Turning this screw tilts a surveying telescope by fractions of a degree: its tip pushes an arm 56 mm from the tilting axis. Distances run back from the tip at mid-travel, in mm.

- The tip pushes on brass with up to 90 N.
- It runs in a brass sleeve, threaded M5 × 0.5 from 3.9 to 15.9, then bored 5.1 or wider as far as 63.2.
- Travel is 2 each way. Outward, the screw itself must stop against the sleeve's front end; there is a 9.8 mm bore round the tip for this.
- A finger knob with a 4.92 mm bore is pressed on from 71.2 to 77.7.
- Outdoors, hand-turned, no corrosion.
- 2,000 a year.

Half a millimetre a turn on a 56 mm arm gives 0.51° a turn, so the fine thread does the gearing. Stainless 303 runs in brass without seizing, resists rust, and is sold as bright 5 mm bar. Most of the 77.7 mm length stays as bought: it passes through the sleeve and gives the knob 0.08 mm of press fit.

Only the ends are turned. The thread is nearly 17 mm long, so at least 11.5 of the sleeve's 12 mm stay engaged at both ends of travel. The tip is a cone with a 2 mm flat, which takes 90 N at about 29 MPa and keeps the push near the centre.

Behind the tip a groove, 3.2 mm across and 0.65 mm wide, holds a standard 0.6 mm retaining clip. The clip meets the sleeve after 2 mm of outward travel, and can be fitted after the screw has gone through.

The part in build123d (millimetres):

```python
"""Elevation tangent screw. Its tip lies at z = -45.7; the brief's distances run from there along +z."""

from build123d import *

AZIMUTH_KNOB_SEAT = 56
ELEVATION_KNOB_SEAT = 39.2
TANGENT_KNOB_Z = (19.5, 27, 34.5)
CLIP_AT = 1.3
EYE_FLOOR = 6.5


def outline(points, z=0):
    """A face through (x, y) or (x, y, corner radius)."""
    face = Face(Wire.make_polygon([(*p[:2], z) for p in points]))
    for x, y, r in (p for p in points if len(p) > 2 and p[2]):
        face = face.fillet_2d(r, [face.vertices().sort_by_distance((x, y, z))[0]])
    return face


def spun(profile):
    """A solid of revolution about z from (diameter, z) or (diameter, z, corner radius)."""
    return Solid.revolve(Plane.XZ * outline([(p[0] / 2, *p[1:]) for p in profile]), 360, Axis.Z)


KNOB_SEATS = (AZIMUTH_KNOB_SEAT, ELEVATION_KNOB_SEAT)
SCREW_TIPS = [-seat - EYE_FLOOR for seat in KNOB_SEATS]
axis = 1

tip, top, groove = SCREW_TIPS[axis], TANGENT_KNOB_Z[2] - 2.5, SCREW_TIPS[axis] + CLIP_AT
with BuildPart() as screw:
    add(spun([(0, tip), (2, tip), (4.3, tip + 0.5), (4.3, groove), (3.2, groove), (3.2, groove + 0.65), (4.3, groove + 0.65), (5, groove + 1), (5, top - 0.5), (4, top), (0, top)]))

result = screw.part
```
